A 14 kg battery stands on the sheet floor of a mobile robot and must not jump. One bracket on each side holds it down, and the pair also carries the control board over it.

Datum is the middle of the battery's underside; x is outward, y along the robot. The pack measures 168 mm in x, 260 in y and 210 ±2 in height. Its lid may be pressed only through a foam pad, 12 mm thick and 32 x 72 mm, centred at x = 62. Terminals and fuses begin at y = ±94. The floor has M5 threads at x = 108, y = ±38, and ends at x = 126 near the front. The board needs M3 threads at x = 62, y = ±44, for spacers with 6 mm studs that mustn't touch the lid.

Allow for 3 g upward: 206 N per bracket. Both sides take the same part, 4,000 a year.

Three flat faces at right angles suggest a Z of bent sheet: 3.04 mm mild steel, laser-cut, two bends, powder coated. Its underside sits 9 mm over a nominal lid, so the 12 mm pad stays squeezed for any pack from 208 to 212 mm. The board's studs come 3 mm through the sheet and end 6 mm above the lid. The upright stands 2 mm off the battery's side, and the foot ends at x = 118, inside the floor's edge. I make it 116 mm long in y, clear of the terminals and long enough for both board screws. A 70 x 130 mm window lightens the upright and leaves two legs of 23 mm. There the pad's force, 25.5 mm off the sheet's middle, gives 206 × 25.5 / (46 × 3.04² / 6) = 74 MPa, well under yield. Turned half round, the part fits the other side.

The part in CadQuery (millimetres):

```python
"""Battery strap. The left one of two that hold the battery down and carry the control board.

The origin is the robot's, z up: the middle of the battery's underside lies at (0, -310, 240.04)."""

import cadquery as cq

SHEET = 3.04
FLOOR_Z = 237
FLOOR_TOP = FLOOR_Z + SHEET
BATTERY_Y, BATTERY = -310, (168, 260, 210)
STRAP_Y, STRAP_W = BATTERY_Y, 116
STRAP_SEATS = [(108, STRAP_Y + y) for y in (-38, 38)]
STRAP_Z = FLOOR_TOP + BATTERY[2] + 9         # underside of the strap: its foam pad holds a pack of 210 +-2, and the spacers' studs end 6 over the lid
BOARD_HOLES = ((-62, -44), (62, -44), (62, 44), (-62, 44))

x = BATTERY[0] / 2 + 2


def bends(*spots):
    """The edges across the strap at corners (x, z)."""
    first, second = (cq.selectors.NearestToPointSelector((u, STRAP_Y, w)) for u, w in spots)
    return first + second


strap = (
    cq.Workplane("XZ", origin=(0, STRAP_Y, 0))
    .polyline([
        (44, STRAP_Z),
        (x, STRAP_Z),
        (x, FLOOR_TOP),
        (118, FLOOR_TOP),
        (118, FLOOR_TOP + SHEET),
        (x + SHEET, FLOOR_TOP + SHEET),
        (x + SHEET, STRAP_Z + SHEET),
        (44, STRAP_Z + SHEET),
    ])
    .close()
    .extrude(STRAP_W / 2, both=True)
)

# the bends have an inner radius of SHEET
strap = strap.edges(bends((x, STRAP_Z), (x + SHEET, FLOOR_TOP + SHEET))).fillet(SHEET)
strap = strap.edges(bends((x + SHEET, STRAP_Z + SHEET), (x, FLOOR_TOP))).fillet(2 * SHEET)

window = (
    cq.Workplane("XY", origin=(x, STRAP_Y, 345))
    .box(20, 70, 130)
    .edges("|X")
    .fillet(12)
)
strap = strap.cut(window)

# a hole under each screw's seat
strap_holes = (
    cq.Workplane("XY", origin=(0, 0, FLOOR_TOP + SHEET + 0.5))
    .pushPoints(STRAP_SEATS)
    .circle(5.5 / 2)
    .extrude(-5.5)
)
board_holes = (
    cq.Workplane("XY", origin=(0, STRAP_Y, STRAP_Z + SHEET + 0.5))
    .pushPoints(BOARD_HOLES)
    .circle(3 / 2)
    .extrude(-5.5)
)

result = strap.cut(strap_holes).cut(board_holes)
```
